This is the housing on the back of a robot's pedestal. It covers the base motor and carries the connector plate. Heights are from the table, depths from the pedestal's flat rear face.

- Pedestal: four M4 threads, 53 mm each side of centre, at heights 36 and 160 mm, with a 0.8 mm squeezed gasket between.
- Inside: the motor stands out 40 mm, and a bracket 84 mm wide stands out 63 mm with its screw heads, its top at 162 mm. The connectors' leads need 35 mm between plate and motor.
- Connector plate: 108 × 116 mm, centred at height 98, with four M4 screws 72 mm apart across and 104 mm up. The sockets, board and battery on its inside take 98 × 88 mm round the same centre, and must pass through the box's back. It comes off alone for service.
- A 14 mm stop pin, fixed to the bracket 29 mm back, rises through the roof with a 19 mm rubber sleeve round it. The pin moves under load and mustn't push on the box.
- The shoulder sweeps above 175 mm.
- Under the box the pedestal's foot, 19 mm high, stands out 22 mm.
- In plain sight, indoor use, 400 a year.

Motor plus lead room sets the depth: 40 + 35 mm at least. I make the back face 78 mm behind the pedestal, which gives the leads 38. The box is 124 mm wide and runs from 27 to 169 mm high, so it clears the pedestal's foot by 8 mm and the sweeping shoulder by 6.

It is a sand casting in A356, with 3.8 mm side walls and 1.1° of draft toward the back, so pattern and core both draw one way. A pattern is cheap enough for 400 a year, and the box needs no seams.

The opening in the back is cast too, 101 × 91 mm, but centred at height 99. That leaves the sockets, board and battery 1.5 mm at each side and 2.5 above, yet only 0.5 below, and a sand casting can be out by more. Its lower edge must go down 2 mm before the core box is made; the lower plate screws then keep as much metal beside them as the upper ones.

The pedestal screws go in from behind, down 8 mm counterbores in four corner pillars. They lie just outside the connector plate, so the plate comes off alone, and the box comes off with the plate still on it, once the stop pin has been unscrewed from above and drawn out of the roof. Only 11 mm of metal is left under their heads, so M4 × 18 will do. The roof has a 16 mm hole, 1 mm clear round the pin, and a shallow 20 mm seat for the rubber sleeve.

The part in build123d (millimetres):

```python
"""Rear box. x = 0 is the pedestal's axis, 65 mm ahead of its flat rear face, and the box's back looks toward -x. z is the height from the table."""

import math
from collections import namedtuple
from functools import cache
from build123d import *

DRAFT = 1.1  # on all flanks
SLOPE = math.tan(math.radians(DRAFT))
LEAD_IN = 0.5
PEDESTAL_BACK = -65
BOX_WIDTH = 124
BOX_BOTTOM = 27
BOX_TOP = 169
BOX_BACK = -143
BOX_CORNER = 10
GASKET_GAP = 0.8
PITCH = {2: 0.4, 3: 0.5, 4: 0.7, 5: 0.8, 6: 1.0, 8: 1.25}
CLEAR = {3: 3.4, 4: 4.5, 5: 5.5, 6: 6.6, 8: 9}
STOP_X = -94
STOP_D = 14
STOP_BUFFER = 19
BOX_SCREWS = [(y, z) for y in (-53, 53) for z in (BOX_BOTTOM + 9, BOX_TOP - 9)]
BOX_SEAT = PEDESTAL_BACK - 12
PANEL_SCREWS = [(y, z) for y in (-36, 36) for z in (46, 150)]
POWER_AT = (-19, 72)


def chain(circles, grow=0.0):
    """A face whose edge runs anticlockwise round the circles (u, v, radius) and along their tangents."""
    circles = [(u, v, r + grow) for u, v, r in circles]
    headings = []
    for (u0, v0, r0), (u1, v1, r1) in zip(circles, circles[1:] + circles[:1]):
        sine = (r1 - r0) / math.hypot(u1 - u0, v1 - v0)
        headings.append(math.atan2(v1 - v0, u1 - u0) - math.asin(sine if abs(sine) < 1 - 1e-9 else round(sine)))
    edges = []
    for k, circle in enumerate(circles):
        on = lambda c, a: Vector(c[0] + c[2] * math.sin(a), c[1] - c[2] * math.cos(a))
        come, go = headings[k - 1], headings[k]
        turn = (go - come) % math.tau if circle[2] > 0 else -((come - go) % math.tau)
        edges.append(Edge.make_three_point_arc(on(circle, come), on(circle, come + turn / 2), on(circle, go)))
        start, end = on(circle, go), on(circles[(k + 1) % len(circles)], go)
        if (end - start).length > 1e-4:
            edges.append(Edge.make_line(start, end))
    return Face(Wire(edges))


def oblong(u0, u1, v0, v1, radius):
    return [(u0 + radius, v0 + radius, radius), (u1 - radius, v0 + radius, radius), (u1 - radius, v1 - radius, radius), (u0 + radius, v1 - radius, radius)]


def outline(circles, grow=0.0):
    if len(circles) > 1:
        return chain(circles, grow)
    u, v, radius = circles[0]
    return Face(Wire(Edge.make_circle(radius + grow, Plane((u, v, 0)))))


def ring_of(count, diameter, centre=(0, 0), start=0):
    turns = [math.radians(start + 360 * k / count) for k in range(count)]
    return [(centre[0] + diameter / 2 * math.cos(a), centre[1] + diameter / 2 * math.sin(a)) for a in turns]


def polar(radius, turn, centre=(0, 0)):
    return ring_of(1, 2 * radius, centre, turn)[0]


SIDE = Plane((0, 0, 0), (1, 0, 0), (0, -1, 0))  # u = x, v = z
END = Plane((0, 0, 0), (0, 1, 0), (1, 0, 0))  # u = y, v = z


def stack(plane, circles, levels):
    """A solid through the outline at each (height, growth)."""
    return Solid.make_loft([plane.offset(h) * outline(circles, grow).outer_wire() for h, grow in levels], ruled=True)


def rod(plane, at, diameter, h0, h1):
    return Solid.make_cylinder(diameter / 2, abs(h1 - h0), Plane(plane.from_local_coords((*at, min(h0, h1))), plane.x_dir, plane.z_dir))


def turned(profile, plane=Plane.XY):
    """A solid of revolution from (radius, height) corners."""
    return plane * Solid.revolve(Face(Wire.make_polygon([(r, 0, h) for r, h in profile])), 360, Axis.Z)


def square(centre, half, radius, turn=0):
    return [(u, v, radius) for u, v in ring_of(4, 2 * math.sqrt(2) * (half - radius), centre, 225 + turn)]


def arc_slot(plane, at, radius, width, start, end, h0, h1):
    """A slot with round ends along an arc, or a ring if the arc closes."""
    if end - start >= 360:
        return rod(plane, at, 2 * radius + width, h0, h1) - rod(plane, at, 2 * radius - width, h0, h1)
    path = Edge.make_three_point_arc(*[polar(radius, turn, at) for turn in (start, (start + end) / 2, end)])
    return Solid.extrude(plane.offset(h0) * Face(Wire([path]).offset_2d(width / 2)), plane.z_dir * (h1 - h0))


def prism(plane, circles, h0, h1, grow=0.0):
    return Solid.extrude(plane.offset(h0) * outline(circles, grow), plane.z_dir * (h1 - h0))


Flat = namedtuple("Flat", "name area top level")  # area: u0, u1, v0, v1
Pocket = namedtuple("Pocket", "name shape top floor cored", defaults=(False,))
Track = namedtuple("Track", "name at radius width start end top floor")
Bore = namedtuple("Bore", "name at d top floor cored fit", defaults=(0, False))  # a fit is H7 and has a lead-in
Sunk = namedtuple("Sunk", "name points d top floor")
Drilled = namedtuple("Drilled", "name points d top floor fit", defaults=(False,))
Reamed = namedtuple("Reamed", "name points d top depth")  # blind
TAP_RUNOUT = 3  # pitches of drilled hole under a thread
Tapped = namedtuple("Tapped", "name points size top depth through runout", defaults=(False, TAP_RUNOUT))
Backface = namedtuple("Backface", "name points d level width hole")  # a seat that looks away from the spindle
PLANES = {"X": (END, 1), "Y": (SIDE, -1), "Z": (Plane.XY, 1)}
REAM_STOCK, REAM_RUNOUT = 0.2, 0.7


def removed(side, cut):
    """The solids that one feature takes away."""
    plane, sense = PLANES[side[1]]
    out = sense * (1 if side[0] == "+" else -1)
    spun = lambda at, profile: turned([(r, out * h) for r, h in profile], Plane(plane.from_local_coords((*at, 0)), plane.x_dir, plane.z_dir))
    high = lambda level: level * sense * out
    if isinstance(cut, Flat):
        u0, u1, v0, v1 = cut.area
        return [Solid.extrude(plane.offset(sense * cut.level) * Face(Wire.make_polygon([(u0, v0), (u1, v0), (u1, v1), (u0, v1)])), plane.z_dir * (sense * (cut.top - cut.level) + out))]
    if isinstance(cut, Pocket):
        return [prism(plane, cut.shape, sense * cut.floor, sense * cut.top + out * 0.5)]
    if isinstance(cut, Track):
        return [arc_slot(plane, cut.at, cut.radius, cut.width, cut.start, cut.end, sense * cut.floor, sense * cut.top + out * 0.5)]
    if isinstance(cut, Backface):
        return [rod(plane, at, cut.d, sense * cut.level, sense * cut.level - out * cut.width) for at in cut.points]
    top = high(cut.top)
    if isinstance(cut, (Tapped, Reamed)):
        size, stock, runout = (cut.d, REAM_STOCK, REAM_RUNOUT) if isinstance(cut, Reamed) else (cut.size, PITCH[cut.size], cut.runout * PITCH[cut.size])
        r, core, end = size / 2, (size - stock) / 2, top - cut.depth
        tip = end - runout
        below = [(r, end - 0.2), (0, end - 0.2)] if isinstance(cut, Tapped) and cut.through else [(r, end), (core, end), (core, tip), (0, tip - core * math.tan(math.radians(20)))]
        return [spun(at, [(0, top + 0.2), (r, top + 0.2), *below]) for at in cut.points]
    r, floor = cut.d / 2, high(cut.floor)
    mouth = [(r + LEAD_IN + 0.2, top + 0.2), (r, top - LEAD_IN)] if isinstance(cut, Bore) and cut.fit else [(r, top + 0.2)]
    return [spun(at, [(0, top + 0.2), *mouth, (r, floor), (0, floor)]) for at in ([cut.at] if isinstance(cut, Bore) else cut.points)]


def machine(sides):
    """Cuts the features out of the part that is being built: faces and seats first, then the holes."""
    features = [(side, cut) for side, cuts in sides.items() for cut in cuts]
    for kinds in ((Flat,), (Pocket, Bore, Sunk, Backface), (Track, Drilled, Reamed, Tapped)):
        tools = [solid for side, cut in features if isinstance(cut, kinds) for solid in removed(side, cut)]
        if tools:
            add(tools, mode=Mode.SUBTRACT)


def hollow(outside, *cores):
    """Casts the part that is being built."""
    add(outside)
    for core in cores:
        add(core, mode=Mode.SUBTRACT)


def grown(circles, by):
    return [(u, v, r + by) for u, v, r in circles]


BOX_FRONT = PEDESTAL_BACK - GASKET_GAP
STOP_SEAT = BOX_TOP - 1
BOX_OUTLINE = oblong(-BOX_WIDTH / 2, BOX_WIDTH / 2, BOX_BOTTOM, BOX_TOP, BOX_CORNER)
BOX_CUTS = {
    "+X": [Flat("rim", (-70, 70, BOX_BOTTOM - 8, BOX_TOP + 8), BOX_FRONT + 2, BOX_FRONT), Drilled("box screws", BOX_SCREWS, CLEAR[4], BOX_FRONT, BOX_SEAT - 0.5)],
    "-X": [Sunk("counterbores", BOX_SCREWS, 8, BOX_BACK, BOX_SEAT), Tapped("connector plate screws", PANEL_SCREWS, 4, BOX_BACK, 6, True)],
    "+Z": [Sunk("seat of the J1 buffer", [(STOP_X, 0)], STOP_BUFFER + 1, BOX_TOP, STOP_SEAT), Drilled("way for the J1 stop", [(STOP_X, 0)], STOP_D + 2, STOP_SEAT, BOX_TOP - 5.5)]}


@cache
def rear_box_blank():
    """The outside of the casting, and its core."""
    rim = BOX_FRONT + 2
    drawn = lambda circles, x0, x1, way=1: stack(END, circles, [(x, way * (x - BOX_FRONT) * SLOPE) for x in (x0, x1)])
    with BuildPart() as room:
        add(drawn(grown(BOX_OUTLINE, -3.8), BOX_BACK + 6, rim + 1))
        fillet(room.faces().sort_by(Axis.X)[0].edges(), 3)
        add([drawn(square((y + math.copysign(5, y), z + math.copysign(5, z - POWER_AT[1])), 11, 6), BOX_BACK, rim + 2, -1) for y, z in BOX_SCREWS], mode=Mode.SUBTRACT)
        add(drawn(oblong(-52, 52, 52, 146, 6), BOX_BACK - 1, BOX_BACK + 12))
    with BuildPart() as box:
        add(drawn(BOX_OUTLINE, BOX_BACK, rim))
        fillet(box.faces().sort_by(Axis.X)[0].edges(), 5.5)
    return box.part, room.part


@cache
def make_rear_box():
    with BuildPart() as box:
        hollow(*rear_box_blank())
        machine(BOX_CUTS)
    return box.part


result = make_rear_box()
```
